On top of a laser welding head, the fibre's conduit needs an anchorage that leads the fibre down to the optics. Datum: the beam's axis and the tool flange's face; x is forward, z up.

- Two side plates, their inner faces 54 apart, end at z = 218. M4 screws pass them at x = 14 and 56, z = 207.
- The conduit comes from above and behind, about 41° off upright. Its gland has an M32 x 1.5 thread, 10 long, and stands 46 out.
- The fibre leaves downward near x = 37. It goes through with its connector on, 20 across and 50 long, and may not bend under 100 mm radius.
- A signal lamp with M16 x 1 thread, 14 long, must show forward at z = 254; its lead comes with the fibre.

Somebody must be able to reach in to guide the fibre. Allow a 100 N tug on the conduit. 60 a year, indoors, with spatter.

Three passages at different angles have to meet in a space big enough for fingers. I mill a block of 6061, 82 x 104 x 54, the last to fit between the plates.

A 44 mm room runs right through from side to side, centred at x = 46, z = 254. Both ends stay open for guiding the fibre, and each has three M3 holes for a cap. The gland's thread is cut on a sloping face, 30 deep, so it breaks into the room. A 28 mm way leads down from the room at x = 37 and passes the 20 mm connector. The lamp's thread enters from the front.

Each plate holds the block by two M4 screws, 42 apart. A tug of 100 N in the plates' plane, square to a lever of 122 mm from the screws to the gland's end, gives 12 N m, or about 145 N on each screw.

At 60 a year a casting would still need most of these cuts, so I leave it as a milled block.

The model, in CadQuery:

```python
"""Knuckle."""

import math
import cadquery as cq

PITCH = {3: 0.5, 4: 0.7}


def polar(r, angle, at=(0, 0)):
    return at[0] + r * math.cos(math.radians(angle)), at[1] + r * math.sin(math.radians(angle))


def ring(pcd, count, start=0, at=(0, 0)):
    return tuple(polar(pcd / 2, start + 360 * k / count, at) for k in range(count))


def tapped(d, depth):
    """The cutter for a blind tapped hole that runs from the origin toward -Y."""
    core = round(d - PITCH[d] + 0.001, 1)
    deep = depth + 3 * PITCH[d]
    tip = core / 2 * math.tan(math.radians(20))
    return (
        cq.Workplane("XY")
        .polyline([(0, 0), (d / 2, 0), (d / 2, -depth), (core / 2, -depth), (core / 2, -deep), (0, -deep - tip)])
        .close()
        .revolve(360, (0, 0, 0), (0, 1, 0))
    )


BRACKET_Y = 27
KNUCKLE_AT = (46, 254)
KNUCKLE_ROOM = 44
CAP_SCREWS = ring(55, 3, 90, KNUCKLE_AT)
KNUCKLE_SCREWS = ((14, 207), (56, 207))
KNUCKLE = [(2, 196, 4), (66, 196, 4), (84, 226, 10), (84, 282, 10), (68, 300, 10), (36, 300, 3), (2, 270, 3)]
CONDUIT_FACE = cq.Plane(origin=(19, 0, 285), xDir=(0, 1, 0), normal=(-30, 0, 34))

knuckle = cq.Workplane("XZ").polyline([(x, z) for x, z, r in KNUCKLE]).close().extrude(BRACKET_Y, both=True)
for x, z, r in KNUCKLE:
    knuckle = knuckle.edges(cq.selectors.NearestToPointSelector((x, 0, z))).fillet(r)

# room
knuckle = knuckle.cut(
    cq.Workplane("XZ", origin=(KNUCKLE_AT[0], 0, KNUCKLE_AT[1])).circle(KNUCKLE_ROOM / 2).extrude(BRACKET_Y, both=True)
)

# cap screws and plate screws, far and near
for spots, d, depth in ((CAP_SCREWS, 3, 7), (KNUCKLE_SCREWS, 4, 10)):
    for x, z in spots:
        hole = tapped(d, depth).translate((x, BRACKET_Y, z))
        knuckle = knuckle.cut(hole).cut(hole.mirror("XZ"))

# fibre way: this and the gland pass the fibre with its connector on
knuckle = knuckle.cut(cq.Workplane("XY", origin=(37, 0, 196)).circle(28 / 2).extrude(52))

# gland
knuckle = knuckle.cut(cq.Workplane(CONDUIT_FACE).circle(32 / 2).extrude(-30))

# lamp
knuckle = knuckle.cut(cq.Workplane("YZ", origin=(84, 0, KNUCKLE_AT[1])).circle(16 / 2).extrude(-19))

result = knuckle
```
